Design the small seat that carries a signal lamp tower above the roof of a guarded filling machine. Twelve a year.

The datum is the lamp's vertical axis, at the height of its seat.

- Lamp: base 40 mm across, 148 mm tall, 220 g. A central M22 x 1 thread reaches 14 mm down and takes a ring nut 5 mm thick, 27 mm across flats. The cable leaves through the thread.
- Support: an upright round rod, 16 mm in diameter, at x = -37, y = 8. It runs on past the seat, up and down.
- The lamp must stand upright and not turn when its nut is tightened.
- Hosed daily; people may knock the lamp while cleaning.

A 220 g lamp 38 mm from its rod loads the seat with only 0.08 N·m, so knocks and handling matter more than weight. A sideways push of 100 N at the lamp's top, 148 mm up, bends the plate with 14.8 N·m. Spread over all its 52 mm that is about 190 MPa, against a yield of some 210 MPa; but it must all pass into the 16 mm rod, and over that width alone it would be some 620 MPa. So the flat plate of 3 mm 304, cut by laser, is too thin as drawn: such a knock can bend it beside the rod and leave the lamp leaning. It must become 6 mm thick, which brings the push down to about 154 MPa even over 16 mm. With the 5 mm nut the plate as drawn uses 8 of the thread's 14 mm, and one of 6 mm will use 11.

The plate is 80 x 52 mm. It reaches past the lamp's 40 mm base on every side, so the base seats fully. A 22.5 mm hole takes the thread. A 16.4 mm hole slides over the rod and is welded there, which fixes both height and direction of the plate. Loose on the rod it can tip by some 6 degrees, so it is set square to the rod before it is welded. The round hole does not key the lamp, whose base is held by hand while the nut is tightened.

Some 18 mm of plate remains between the two holes, and at least 9 mm outside the rod. Corners of 12 mm radius leave no point for a cleaning hand to catch. The laser leaves the edges themselves sharp, so they are all broken by about 0.5 mm before welding.

CAD program (CadQuery, mm):

```python
"""Tower shelf. x = y = 0 on the lamp's axis; z = 0 under the plate, so the lamp's seat is at z = 3."""

import cadquery as cq

GUARD = 3
STAY = 16
BUTTON_HOLE = 22.5
TOWER_AT = (-368, 22)
TOWER_ROD_AT = (-405, 30)

rod = tuple(a - b for a, b in zip(TOWER_ROD_AT, TOWER_AT))
shelf = (
    cq.Workplane("XY")
    .moveTo((-56 + 24) / 2, 0)
    .rect(24 + 56, 52)
    .extrude(GUARD)
    .edges("|Z")
    .fillet(12)
    .faces(">Z")
    .workplane(origin=(0, 0, 0))
    .hole(BUTTON_HOLE)
    .pushPoints([rod])
    .hole(STAY + 0.4)
)

result = shelf
```
